A brittle ring magnet, 38 by 28 by 4 mm, has to ride under the piston so that outside switches can see it. This part holds it there and is also the closing stop. Heights are from the cylinder's floor, in the closed position.
- Piston: flat underside at 7, with a 14 mm bore of which the lowest 2.5 mm is free.
- Screw: M8 countersunk to ISO 10642, theoretical head diameter 17.92, driven up from below. It clamps this part to the piston with about 7.5 kN, and must not touch the floor.
- Cylinder: 40 mm bore with a 0.8 mm fillet at the floor. Air enters through a 3 mm hole at height 3 and must lift the piston from rest at 3 bar.
- Stop load: 660 N at each closing, up to 50 times a minute.

We build 500 grippers a year, with one in each.

The clamping force must not reach the magnet. A central hub, 27.7 mm across, rises to the piston and takes the 7.5 kN. The magnet lies around it on a 38 mm shelf, in a space 4.15 mm high, so it is trapped but never squeezed.

Underneath, a pad 26 mm across and 1 mm high meets the floor. It holds the shelf up, so incoming air reaches at least the ring outside the pad. That ring is 726 mm², or 218 N at 3 bar. The pad's own contact ring is about 237 mm², so the stop load gives 2.8 MPa.

The countersink opens to 18.52 mm, which sinks the screw's head 0.3 mm clear of the floor. A 13.96 mm pilot, 2 mm long, centres the part in the piston.

It is a plain stepped disc, turned from 6061-T6 bar. Aluminium is light and does not short-circuit the magnet's field.

The model, in build123d:

```python
"""Magnet bracket. Origin: the pad that stops on the cylinder's floor."""

import math
from build123d import *

PISTON_STROKE = 14
SMALL_EDGE = 0.3
STUB_PLAY = 0.04
POINT = 140  # drill point
CYL_H = 49
FLOOR = 6
SPIGOT_L = 12
STUB_D = 14
PISTON_H = 10
MAGNET_D, MAGNET_ID, MAGNET_H, MAGNET_PLAY = 38, 28, 4, 0.15
PAD_D, PAD_H, BRACKET_PILOT_L = 26, 1, 2  # magnet bracket: stop pad and pilot
PISTON_BOLT_HOLE = 9
PISTON_BOLT_HEAD, PISTON_BOLT_SUNK = 17.92, 0.3  # ISO 10642
PISTON_Z = CYL_H - SPIGOT_L - PISTON_STROKE - PISTON_H
BRACKET_H = PISTON_Z - FLOOR
PISTON_SINK = PISTON_BOLT_HEAD + 2 * PISTON_BOLT_SUNK
UP = (Align.CENTER, Align.CENTER, Align.MIN)


def rims(piece, *rings):
    """The round edges about the piece's axis, each given as (diameter, z)."""
    circles = piece.edges().filter_by(GeomType.CIRCLE)
    return [e for e in circles for d, z in rings if abs(2 * e.radius - d) < 1e-4 and (e.arc_center - Vector(0, 0, z)).length < 1e-4]


def point_length(d):
    return d / 2 / math.tan(math.radians(POINT / 2))


def hole_form(mouth, steps, pointed=True):
    """The room of a hole that runs down from z = 0: a 90 degree lead-in, then steps of (diameter, depth)."""
    outline, z = [(0, 0), (mouth / 2, 0)], (steps[0][0] - mouth) / 2
    for d, depth in steps:
        outline += [(d / 2, z), (d / 2, -depth)]
        z = -depth
    outline.append((0, z - point_length(steps[-1][0]) * pointed))
    with BuildPart(mode=Mode.PRIVATE) as hole:
        with BuildSketch(Plane.XZ):
            Polygon(*outline[::-1], align=None)
        revolve(axis=Axis.Z)
    return hole.part


hub_d, pilot_d = MAGNET_ID - 2 * MAGNET_PLAY, STUB_D - STUB_PLAY
shelf_top = BRACKET_H - MAGNET_H - MAGNET_PLAY
bolt_hole = hole_form(PISTON_SINK, [(PISTON_BOLT_HOLE, BRACKET_H + BRACKET_PILOT_L)])
with BuildPart() as bracket:
    Cylinder(PAD_D / 2, PAD_H, align=UP)
    with Locations((0, 0, PAD_H)):
        Cylinder(MAGNET_D / 2, shelf_top - PAD_H, align=UP)
        Cylinder(hub_d / 2, BRACKET_H - PAD_H, align=UP)
    Cylinder(pilot_d / 2, BRACKET_H + BRACKET_PILOT_L, align=UP)
    chamfer(rims(bracket, (PAD_D, 0), (MAGNET_D, PAD_H), (MAGNET_D, shelf_top), (hub_d, BRACKET_H), (pilot_d, BRACKET_H + BRACKET_PILOT_L)), SMALL_EDGE)
    add(bolt_hole, rotation=(180, 0, 0), mode=Mode.SUBTRACT)

result = bracket.part
```
